This is the output of a micro servo: it takes 24 N from the last pinion and turns the horn with 0.072 N m at stall, 90 degrees each way between stops. Heights are from the case's ceiling. A 4 mm bearing bore runs from 0 to 2.25 mm. Round it the ceiling has a track of 3.2 mm radius, 234 degrees long and 1.25 mm deep, centred on the side away from the pinion.

The pinion, 4.35 mm away, has 8 teeth of module 0.3, 25 degree flanks and a shift of +0.2, from -2.65 to -0.4 mm; backlash is 0.03 mm. The gear below ends at -2.5 mm, and the wall is 3.52 mm from the axis, with a 0.25 mm fillet at the ceiling. A 1.2 mm sensor shaft enters from below to -0.25 mm, with a 0.3 mm flat from -1.8 mm up, and must turn without play. The horn fits a 20-tooth, 3.9 mm spline from 2.55 to 4.75 mm, held by a 1.7 mm screw reaching down to 1.05 mm. It may get damp. Volume: 100,000 a year.

One moulding does it all, since any joint between wheel and spline would add play. Glass-filled nylon is the cheapest material that comes near the load: I estimate 120 MPa in the tooth roots at stall, acceptable only as a rare event and to be tested.

The wheel has 20 teeth of module 0.3 and is 2.3 mm thick. Above it a lug spans 54 degrees, which in a 234 degree track leaves 90 each way. At stall it meets the track's end with 0.072 / 0.0025 = 29 N on about 1 mm², or 29 MPa. It bridges three tooth gaps that never mesh.

The journal is 3.95 mm, because damp nylon swells and the horn screw spreads it. At the spline's 3.5 mm root the torque gives about 9 MPa of shear. The sensor's socket starts round to find the shaft, then two small ribs crush by 0.05 mm against the flat and take out its play. A 1.35 mm pilot from the top receives the screw.

The part in build123d (millimetres):

```python
"""Output gear. Wheel, stop, journal and spline in one; pushed onto the potentiometer's flat down to the floor of its socket.

z = 0 is the wheel's underside, 2.4 mm below the case's ceiling; the pinion lies towards +X.
"""

import math
from build123d import *

LEAD_IN, FINE_LEAD_IN = 0.3, 0.1  # chamfers
CASE_HEIGHT = 18.6
WALL = 1.05
MOTOR_TOP = 11
CEILING = CASE_HEIGHT - WALL
TIP_ROOM = 0.6
MESHES = [(0.2, 9, 26, 0.25, -0.25, 0.05, 0.04),
          (0.2, 9, 33, 0.5, -0.25, 0.25, 0.03),
          (0.25, 8, 26, 0.55, -0.12, 0.25, 0.03),
          (0.3, 8, 20, 0.5, 0.04, 0.25, 0.02),
          (0.3, 8, 20, 0.2, 0.34, 0, 0.03)]
PRESSURE_ANGLE = 25  # for thick roots on few teeth
ADDENDUM, DEDENDUM = 0.95, 1.15  # in modules
GEAR_GAP, END_FLOAT = 0.25, 0.1  # between wheels, and over each stack
OUTPUT_ROOM_R = 3.52
FACE_1 = 0.55
FACE_2 = 0.75
FACE_3 = 1.05
LEVEL_1 = MOTOR_TOP + WALL
LEVEL_2 = LEVEL_1 + FACE_1 + GEAR_GAP
LEVEL_3 = LEVEL_2 + FACE_2 + GEAR_GAP
LEVEL_4 = LEVEL_3 + FACE_3 + GEAR_GAP
GATES = [(1.7, 0.5), (2.1, 0.5), (2.2, 0.5), (1.7, 0.9), (2, 0.7)]
GATE_WELL_DEPTH, GATE_WELL_MARGIN = 0.15, 0.15
BEARING_D, JOURNAL_PLAY = 4, 0.05  # the nylon journal swells with damp, and the horn screw spreads it
SOCKET_ROUND = 0.7
CRUSH_RIB_R, CRUSH_RIB_PITCH, CRUSH = 0.15, 0.6, 0.05  # two ribs take the play out of the potentiometer's flat
STOP_R = 3
STOP_ANGLE = 54
STOP_HEIGHT = 1.15
SPLINE_TEETH, SPLINE_D, SPLINE_ROOT_D = 20, 3.9, 3.5  # 3.9 mm 20-tooth servo spline
SPLINE_FOOT, SPLINE_TOP = 19.9, 22.3
POT_SHAFT_D, POT_FLAT, POT_SHAFT_TOP = 1.2, 0.3, 17.3
HORN_TOP = 23.8
HORN_SINK = 0.7
HORN_SCREW_LENGTH = 4.5
HORN_SCREW_PILOT = 1.35
BELOW = (Align.CENTER, Align.CENTER, Align.MAX)
ABOVE = (Align.CENTER, Align.CENTER, Align.MIN)


def polar(radius, degrees):
    return radius * math.cos(math.radians(degrees)), radius * math.sin(math.radians(degrees))


def sector(radius, angle):
    """A slice of a disc, centred on -X."""
    with BuildSketch() as slice_:
        with BuildLine():
            rim = CenterArc((0, 0), radius, 180 - angle / 2, angle)
            Polyline(rim @ 1, (0, 0), rim @ 0)
        make_face()
    return slice_.sketch


def mouth(d, lead=LEAD_IN, way=-1):
    """The lead-in of a hole that starts at the origin and runs along Z, down or up."""
    return Solid.make_cone(d / 2 + lead, d / 2, lead, Plane(origin=(0, 0, 0), z_dir=(0, 0, way)))


def gear_outline(module, teeth, shift, gain, backlash, first_tooth):
    """Involute teeth with full-round roots that run tangent into both flanks; one tooth points along the angle first_tooth."""
    pressure = math.radians(PRESSURE_ANGLE)
    pitch_r = module * teeth / 2
    base_r, tip_r, root_r = pitch_r * math.cos(pressure), pitch_r + module * (ADDENDUM + shift), pitch_r - module * (DEDENDUM - shift)
    thickness = module * (math.pi / 2 + 2 * shift * math.tan(pressure) + gain) - backlash / 2

    def half_angle(r):
        roll = math.acos(min(base_r / r, 1))
        return math.degrees(thickness / (2 * pitch_r) + math.tan(pressure) - pressure - math.tan(roll) + roll)

    def half_gap(r):
        return math.pi / teeth - math.radians(half_angle(r))

    # The root's round meets the flank where this is radial, under the base circle, or else on the involute
    centre_r = root_r / (1 - math.sin(half_gap(base_r)))
    round_r = centre_r * math.cos(half_gap(base_r))
    if round_r > base_r:
        for _ in range(20):
            centre_r = root_r + base_r * half_gap(centre_r)
        round_r = math.hypot(base_r, math.sqrt(centre_r ** 2 - base_r ** 2) - (centre_r - root_r))
    foot_r, step = max(base_r, round_r), 360 / teeth
    radii, foot_angle = [foot_r, (foot_r + tip_r) / 2, tip_r], half_angle(foot_r)
    with BuildSketch() as outline:
        with BuildLine():
            for middle in (first_tooth + k * step for k in range(teeth)):
                for side in (-1, 1):
                    ThreePointArc(*[polar(r, middle + side * half_angle(r)) for r in radii])
                    if round_r < foot_r:
                        Line(*[polar(r, middle + side * foot_angle) for r in (round_r, foot_r)])
                ThreePointArc(*[polar(tip_r, middle + side * half_angle(tip_r)) for side in (-1, 0, 1)])
                ThreePointArc(polar(round_r, middle + foot_angle), polar(root_r, middle + step / 2), polar(round_r, middle + step - foot_angle))
        make_face()
    return outline.sketch


def wheel_outline(mesh, toward):
    module, _, teeth, _, shift, gain, backlash = MESHES[mesh]
    return gear_outline(module, teeth, shift, -gain, backlash, toward + 180 / teeth)


def gate_well(mesh):
    """The recess round the gate in the back of a wheel."""
    radius, d = GATES[mesh]
    return Solid.make_cylinder(d / 2 + GATE_WELL_MARGIN, GATE_WELL_DEPTH, Plane(origin=(radius, 0, 0)))


def spline_outline():
    step = 360 / SPLINE_TEETH
    corners = [(SPLINE_ROOT_D, -0.38), (SPLINE_D, -0.12), (SPLINE_D, 0.12), (SPLINE_ROOT_D, 0.38)]
    with BuildSketch() as outline:
        Polygon(*[polar(d / 2, (k + share) * step) for k in range(SPLINE_TEETH) for d, share in corners], align=None)
    return outline.sketch


def flatted_shaft():
    with BuildSketch() as outline:
        Circle(POT_SHAFT_D / 2)
        with Locations((POT_SHAFT_D / 2 - POT_FLAT, 0)):
            Rectangle(POT_SHAFT_D, POT_SHAFT_D, align=(Align.MIN, Align.CENTER), mode=Mode.SUBTRACT)
    return outline.sketch


face, shoulder, top = CEILING - END_FLOAT - LEVEL_4, SPLINE_FOOT - LEVEL_4, SPLINE_TOP - LEVEL_4
with BuildPart() as spline:
    extrude(spline_outline(), amount=top, dir=(0, 0, 1))
    Cone(SPLINE_D / 2 - LEAD_IN + top, SPLINE_D / 2 - LEAD_IN, top, align=ABOVE, mode=Mode.INTERSECT)
with BuildPart() as gear:
    extrude(wheel_outline(4, 0), amount=face, dir=(0, 0, 1))
    Cone(OUTPUT_ROOM_R - LEAD_IN + face, OUTPUT_ROOM_R - LEAD_IN, face, align=ABOVE, mode=Mode.INTERSECT)  # the tooth ends clear the ceiling's fillet
    Cylinder((BEARING_D - JOURNAL_PLAY) / 2, shoulder, align=ABOVE)
    extrude(sector(STOP_R, STOP_ANGLE), amount=face + STOP_HEIGHT, dir=(0, 0, 1))
    add(spline.part)
    with BuildSketch():
        add(flatted_shaft())
        with Locations((POT_SHAFT_D / 2 - POT_FLAT - CRUSH + CRUSH_RIB_R, 0)), GridLocations(0, CRUSH_RIB_PITCH, 1, 2):
            Circle(CRUSH_RIB_R, mode=Mode.SUBTRACT)
    extrude(amount=POT_SHAFT_TOP - LEVEL_4, mode=Mode.SUBTRACT)
    Cylinder(POT_SHAFT_D / 2, SOCKET_ROUND, align=ABOVE, mode=Mode.SUBTRACT)
    add(mouth(POT_SHAFT_D, FINE_LEAD_IN, way=1), mode=Mode.SUBTRACT)
    with Locations((0, 0, SOCKET_ROUND)):
        add(mouth(POT_SHAFT_D - 2 * (POT_FLAT + CRUSH), POT_FLAT, way=1), mode=Mode.SUBTRACT)
    add(gate_well(4), mode=Mode.SUBTRACT)
    with Locations((0, 0, top)):
        Cylinder(HORN_SCREW_PILOT / 2, SPLINE_TOP - (HORN_TOP - HORN_SINK - HORN_SCREW_LENGTH) + TIP_ROOM, align=BELOW, mode=Mode.SUBTRACT)
        add(mouth(HORN_SCREW_PILOT), mode=Mode.SUBTRACT)

result = gear.part
```
